Each motor of a racing quadcopter needs a guard against posts and concrete: 200 a year.

Datum: motor axis, with z = 0 at the arm's underside and the arm leaving toward −x.
- The arm ends in a round pad, 30 mm across and 4 mm thick. It narrows to 14 mm, and the blend begins at x = −11.
- A 7 mm hole in the pad can centre the guard. The motor's shaft reaches down to z = 3.6 in it.
- The motor's rotating bell is 27 mm across, from z = 7.6 to 18.5. The propeller turns above z = 21.
- Four M3 screws come from below: two opposite at 8 mm radius, at 45° and 225°, and two at 9.5 mm, at 135° and 315°. Each has a metal washer with a shank 6.04 mm in diameter and 2.4 mm long, which presses into the guard and bears on the arm.

Three motor leads leave along the arm. Expect dust, damp grass and 60 °C in a parked car.

I make the guard a cup under the pad, so that it shares the motor's screws. It is printed solid in PETG, floor down. All walls are vertical and need no support.

The floor is 2.4 mm thick, equal to the washers' shanks, so the metal takes the clamp. Its four seats are reamed to 6 mm for the press fit. A 6.7 mm pilot rises 2 mm into the arm's hole and centres the cup, 1.6 mm short of the shaft. A 4 mm hole through it drains water.

The cup is 36 mm across with a 2 mm wall. That leaves 1 mm round the pad and 2.5 mm round the bell. The wall rises to z = 12.4, which covers the motor's base and the lower 4.8 mm of the bell and stays well below the propeller.

Everything above the floor is cut away beyond x = −8, so the arm's blend and the leads pass freely.

CAD program (CadQuery, mm):

```python
"""Motor guard. A cup under the arm's pad, open toward the arm at -x.
Here z = 0 is the underside of the floor, 2.4 below the arm's underside."""

import math
import cadquery as cq

GUARD_SEAT = 6
LEAD_IN = 0.3  # on the pilot's top edge
MOTOR_PAIRS = (16, 19)
MOTOR_CROSS = 45
GUARD_D, GUARD_H, GUARD_WALL, GUARD_FLOOR, GUARD_MOUTH = 36, 14.8, 2, 2.4, 8
GUARD_PILOT, GUARD_PILOT_H, GUARD_DRAIN = 6.7, 2, 4  # the pilot centres it in the 7 mm hole of the arm's pad
BED_CHAMFER = 0.3


def polar(radius, angle):
    return radius * math.cos(math.radians(angle)), radius * math.sin(math.radians(angle))


MOTOR_HOLES = [polar(MOTOR_PAIRS[k % 2] / 2, MOTOR_CROSS + 90 * k) for k in range(4)]

floor_top = cq.Workplane("XY", origin=(0, 0, GUARD_FLOOR))
bore = floor_top.circle(GUARD_D / 2 - GUARD_WALL).extrude(GUARD_H)
mouth = floor_top.box(GUARD_D, GUARD_D, GUARD_H, centered=(False, True, False)).translate(
    (-GUARD_MOUTH - GUARD_D, 0, 0)
)
pilot = (
    cq.Workplane("XY")
    .circle(GUARD_PILOT / 2)
    .extrude(GUARD_FLOOR + GUARD_PILOT_H)
    .faces(">Z")
    .edges()
    .chamfer(LEAD_IN)
)
holes = (
    cq.Workplane("XY")
    .circle(GUARD_DRAIN / 2)
    .pushPoints(MOTOR_HOLES)
    .circle(GUARD_SEAT / 2)
    .extrude(GUARD_H)
)

guard = (
    cq.Workplane("XY")
    .circle(GUARD_D / 2)
    .extrude(GUARD_H)
    .cut(bore)
    .cut(mouth)
    .union(pilot)
    .cut(holes)
    .faces("<Z")
    .edges()
    .chamfer(BED_CHAMFER)
)

result = guard
```
